In a scissor lift, a sliding block pushes the foot of each inner link through a stub pin on its side. The pin also carries the track roller that supports that foot. Design the pin.

Distances run outward from the slider's side face:

- Slider: steel, 21 mm of material behind the face before the ball nut's bore.
- Link: 12 mm thick, from 1.1 to 13.1 mm. Its foot is 25 mm across and needs a dry bush with a 1 mm wall, and at least 3 mm of steel round that.
- Roller: bore 12 mm, width 15.9 mm, next to the link, removable.
- Worst thrust through the link: 14.5 kN. The roller carries about 1 kN upward.
- The link swings 47 degrees, slowly, under load.
- No regular greasing.
- 2400 a year.

The link pulls 7.1 mm out from the slider, so the pin bends by 14.5 kN × 7.1 mm = 103 N m. At the roller's 12 mm diameter that would be about 610 MPa. At 16 mm it is about 260 MPa, and the 18 mm bush hole still leaves 3.5 mm of steel in the link's foot. So the pin is stepped.

It is turned from heat-treated 42CrMo4 bar and blackened. The first 20 mm is 16.04 mm in diameter, a press fit that ends 1 mm short of the nut's bore. The journal is 15.96 mm in diameter and 13.7 mm long, slightly longer than the link needs, so the roller cannot pinch it. Bush pressure is 14,500/(16 × 12) = 76 MPa.

The roller sits on an 11.98 mm seat against the step. A groove for a 12 mm circlip holds it. Both ends have 0.5 mm chamfers. The journal's outer edge has one too, since a sharp edge would cut the bush's lining as the link is pushed on. That leaves the full diameter up to 13.2 mm, just past the link.

The part in build123d (millimetres):

```python
"""Trunnion. Pressed into the slider up to z = 0. It carries the inner link, and beyond it the roller."""

from build123d import *

LINK_T = 12
PIN_PLAY = 0.04
LANE_IN, CHEEK_T, WASHER_T = 35, 6, 1  # from the middle of the ball nut's bore: where the crossing link's near plate begins, its thickness, and the washer between it and the inner link
LANE_MID = LANE_IN + CHEEK_T + WASHER_T + 0.1
SLIDER = (30, 82, 52)
TRUNNION_D = 16
TRUNNION_SEAT = 20
TRUNNION_PRESS = 0.04
SLIDER_ROLLER = (12, 35, 15.9)
GROOVES = {8: (7.6, 0.8), 12: (11.5, 1), 15: (14.3, 1), 20: (19, 1.2)}  # DIN 471: groove diameter and ring thickness
UP = (0, 0, 1)
FORE = (1, 0, 0)


def at(x, y, z, way=UP, x_dir=None):
    """A place whose z axis points along way."""
    return Plane((x, y, z), x_dir or ((0, 1, 0) if way[0] else FORE), way).location


def rod(d, start, end, points=((0, 0),), axis="z", mode=Mode.ADD):
    """Cylinders along an axis, in the open part; points are the other two coordinates."""
    k = "xyz".index(axis)
    way = tuple(int(i == k) for i in range(3))
    with Locations(*[at(*p[:k], (start + end) / 2, *p[k:], way) for p in points]):
        Cylinder(d / 2, abs(end - start), mode=mode)


def break_ends(part, size=0.5, axis=Axis.Z):
    """Lead-in chamfers on both ends of a round piece."""
    rims = part.edges().filter_by(GeomType.CIRCLE).group_by(axis)
    chamfer(rims[0] + rims[-1], size)


TRUNNION_L = LANE_MID + LINK_T + 0.6 - SLIDER[1] / 2
TRUNNION_GRIP = TRUNNION_L + SLIDER_ROLLER[2] + 0.1

seat, (groove, ring) = SLIDER_ROLLER[0] - PIN_PLAY / 2, GROOVES[SLIDER_ROLLER[0]]
with BuildPart() as pin:
    rod(TRUNNION_D + TRUNNION_PRESS, -TRUNNION_SEAT, 0)
    rod(TRUNNION_D - PIN_PLAY, 0, TRUNNION_L)
    chamfer(pin.edges().group_by(Axis.Z)[-1], 0.5)  # spares the bush's lining as the link is pushed on
    rod(seat, TRUNNION_L, TRUNNION_GRIP)
    rod(groove, TRUNNION_GRIP, TRUNNION_GRIP + ring + 0.1)
    rod(seat, TRUNNION_GRIP + ring + 0.1, TRUNNION_GRIP + ring + 2)
    break_ends(pin)

result = pin.part
```
